- Cross piece that keeps two parallel side plates apart and square, so that the shafts through them turn freely. A toy arm uses it in two places, and one shape should serve both.
- Side plates: 3 mm thick, inner faces 21 mm apart. They are 20 mm wide in one place and 16 mm in the other, and can be cut to suit.
- Nearest 2 mm shafts: 13 mm from the piece's mid-plane in the first place; 14 and 18 mm, on opposite sides, in the second.
- Moving cylinders pass close by, so it may be no wider than 18 mm.
- A 20 N plunger loads the pair of plates. At worst one plate takes it all, and this piece evens out 10 N.
- Nothing may stand out beyond the side plates' outer faces, where other links swing.
- 40,000 a year, fitted by children without glue.

The gap between the plates comes from this piece's shoulders, so they must be accurate and square. Laser-cut 3 mm plywood gives both in one pass.

The body is 21 mm long between shoulders and 16 mm wide. That matches the narrower pair of plates and stays inside the 18 mm limit. A 10 mm tab at each end leaves 3 mm of shoulder on either side of it, and these shoulders keep the plate from leaning.

The tabs are 3 mm long, so they end flush with the outer faces and a link can swing past. Their corners have 0.5 mm lead-ins, and the plates' slots are cut slightly tight, so the joint holds by friction. The piece is the same either way round, so a child can't fit it wrongly.

The part in FreeCAD (millimetres):

```python
"""Web. The cross plate of tower and forearm. It lies on Z = 0, so its mid-plane is at Z = T / 2."""

import FreeCAD as App
import Part
from FreeCAD import Vector

T = 3.0
TAB = 10
TAB_LEAD_IN = 0.5  # at the corners of each tab
SIDE_PLAY = 0.3  # on each side of a link in its fork
BARREL_D = 14
CRADLE_INNER = BARREL_D / 2 + 0.2
CRADLE_OUTER = CRADLE_INNER + T
FORK_INNER = CRADLE_OUTER + SIDE_PLAY  # tower and forearm alike
FORK_OUTER = FORK_INNER + T
LINK_W = 16


def tabs(places, reach):
    """Tabs with a lead-in at each corner, which reach so far to both sides of their place."""
    x, y = TAB / 2, reach
    half = [(x - TAB_LEAD_IN, -y), (x, TAB_LEAD_IN - y), (x, y - TAB_LEAD_IN), (x - TAB_LEAD_IN, y)]
    points = [Vector(u, v, 0) for u, v in half + [(-u, -v) for u, v in half]]
    tab = Part.Face(Part.makePolygon(points + points[:1])).extrude(Vector(0, 0, T))
    return [tab.translated(Vector(*place, 0)) for place in places]


web = Part.makeBox(LINK_W, 2 * FORK_INNER, T, Vector(-LINK_W / 2, -FORK_INNER, 0))
web = web.multiFuse(tabs([(0, 0)], reach=FORK_OUTER)).removeSplitter()

result = web
Part.show(result)
```
